- One of two folding blades on a drone rotor that turns anticlockwise, seen from above.
- Pivot: 37 mm from the rotor's axis. Tip: 425 mm from that axis, since the next rotor's tips pass 50 mm away.
- It turns on a bronze bush, 12 mm outside and 10 mm long, round an 8 mm bolt, between flat washers 18 mm across and 10 mm apart.
- A post on the hub stands 16.5 mm inboard of the pivot; the root must swing past it as the blade folds by 92° to either side. The post stops the blade at about 111°.
- Two blades lift 67 N in a hover at 2,450 rpm and 216 N at 4,300 rpm. There each blade is pulled outward with 3,000 N.
- Rain, sun, grass, -10 to 40 °C.
- 6,000 a year. Carbon-filled plastics are not available.

The outward pull governs the root and the lift governs the rest. At this number I mould the blade in PA6-GF30 over its bush, so the twisted form needs no finishing.

The eye has a 16 mm radius and clears the hub's post by 0.5 mm. It is 6.4 mm thick, with an 18.4 mm collar that brings it to 10 mm at the washers. An eye 10 mm thick throughout would risk voids. Net section beside the bush is 151 mm², so 3,000 N gives 20 MPa. The peak at the hole is estimated at 60 MPa, with 22 MPa more from flapping, against about 110 MPa for moist material. Twice the pull would break it, so a spin test is due.

The chord is widest, 64 mm, at 79 mm from the pivot, and narrows to 27 mm at the tip, where the leading corner is rounded off. Twist peaks at 11° and falls to 6°. Thickness drops from 5.4 to 2.2 mm. Both edges keep a 0.7 mm land, so the mould fills.

CAD program (FreeCAD, mm):

```python
"""Blade CCW."""

import math

import FreeCAD as App
import Part
from FreeCAD import Vector

PIVOT_R = 37
ROOT_R, LUG_T, ROOT_TIP, ROOT_NOSE = 16, 6.4, 38, 4  # an eye as thick as its collar would leave voids, so it is made wide instead
ROOT_T, ROOT_COLLAR = 10, 18.4  # at full speed the eye bears 20 MPa net, and 60 MPa at the sides of the hole, to which flapping adds 22
BLADE_BUSH = (8.03, 12, ROOT_T)  # moulded into the eye
BLADE_ROWS = [
    (43, 9, -9, 0, 4.4, 0), (56, 15.5, -16, 4, 4.6, 1), (72, 22, -24.5, 7.5, 4.9, 2), (92, 25, -33, 9.5, 5.3, 3), (116, 25, -39, 10.5, 5.4, 4),
    (146, 24.5, -36.5, 11, 5.2, 4.5), (182, 23, -33, 11, 4.9, 5), (224, 21.5, -29, 10.5, 4.4, 5.5), (272, 19.5, -25, 9.5, 3.9, 5.5), (324, 17.5, -21.5, 8.3, 3.3, 5.5),
    (364, 15.6, -18.8, 7.4, 2.9, 5.5), (397, 13.9, -16.4, 6.7, 2.5, 5), (425, 12.5, -14.5, 6, 2.2, 4.5),
]
TIP_ROUND = 11
EDGE_LAND = 0.7


def pitched(angle):
    return math.tan(math.radians(angle))


def mean_line(row, t):
    """A point of a blade section's camber line as (y, z), from the leading edge (0) to the trailing edge (1); the section's centroid lies level with the pivot."""
    _, lead, trail, twist, _, camber = row
    y = lead + (trail - lead) * t
    return y, y * pitched(twist) + camber / 100 * (lead - trail) * (4 * t * (1 - t) - 0.75)


def lug_section(z):
    """The root's outline at height z, drawn in by 1 degree of draft from the middle."""
    inset = abs(z) * pitched(1)
    nose_x = ROOT_TIP - ROOT_NOSE
    tangent = math.degrees(math.acos((ROOT_R - ROOT_NOSE) / nose_x))
    up = Vector(0, 0, 1)
    eye = Part.makeCircle(ROOT_R - inset, Vector(0, 0, z), up, tangent, 360 - tangent)
    nose = Part.makeCircle(ROOT_NOSE - inset, Vector(nose_x, 0, z), up, -tangent, tangent)
    return Part.Wire([
        eye,
        Part.makeLine(eye.valueAt(eye.LastParameter), nose.valueAt(nose.FirstParameter)),
        nose,
        Part.makeLine(nose.valueAt(nose.LastParameter), eye.valueAt(eye.FirstParameter)),
    ])


def blade_section(row):
    """The closed outline of a blade section, across the blade."""
    fullness = [(0, 0), (0.02, 0.36), (0.06, 0.62), (0.15, 0.88), (0.32, 1), (0.55, 0.83), (0.8, 0.42), (1, 0)]
    sides = []
    for s in (1, -1):
        points = []
        for t, f in fullness:
            y, z = mean_line(row, t)
            points.append(Vector(row[0] - PIVOT_R, y, z + s * (EDGE_LAND + f * (row[4] - EDGE_LAND)) / 2))
        curve = Part.BSplineCurve()
        curve.interpolate(points)
        sides.append((curve.toShape(), points))
    (back, back_points), (face, face_points) = sides
    return Part.Wire([
        back,
        Part.makeLine(back_points[-1], face_points[-1]),
        face,
        Part.makeLine(face_points[0], back_points[0]),
    ])


def blade_form():
    """An anticlockwise blade along +x from its pivot."""
    # the root, running out along the blade
    lug = Part.makeLoft([lug_section(z) for z in (-LUG_T / 2, 0, LUG_T / 2)], True, True)
    collar_h = (ROOT_T - LUG_T) / 2
    collars = [
        Part.makeCone(ROOT_COLLAR / 2, ROOT_COLLAR / 2 - collar_h * pitched(3), collar_h, Vector(0, 0, s * LUG_T / 2), Vector(0, 0, s))
        for s in (1, -1)
    ]
    lug = lug.multiFuse(collars).removeSplitter()

    blade = Part.makeLoft([blade_section(row) for row in BLADE_ROWS], True, False, False, 8)

    # rounded leading corner
    tip, lead = BLADE_ROWS[-1][0] - PIVOT_R, BLADE_ROWS[-1][1] + 1.5
    centre = Vector(tip - TIP_ROUND, lead - TIP_ROUND, -ROOT_T)
    corner = Part.makeBox(2 * TIP_ROUND, 2 * TIP_ROUND, 2 * ROOT_T, centre)
    corner = corner.cut(Part.makeCylinder(TIP_ROUND + 0.2, 2 * ROOT_T, centre))
    blade = blade.cut(corner)

    blade = blade.fuse(lug).removeSplitter()
    return blade.cut(Part.makeCylinder(BLADE_BUSH[1] / 2, 2 * ROOT_T, Vector(0, 0, -ROOT_T)))


result = blade_form()
Part.show(result)
```
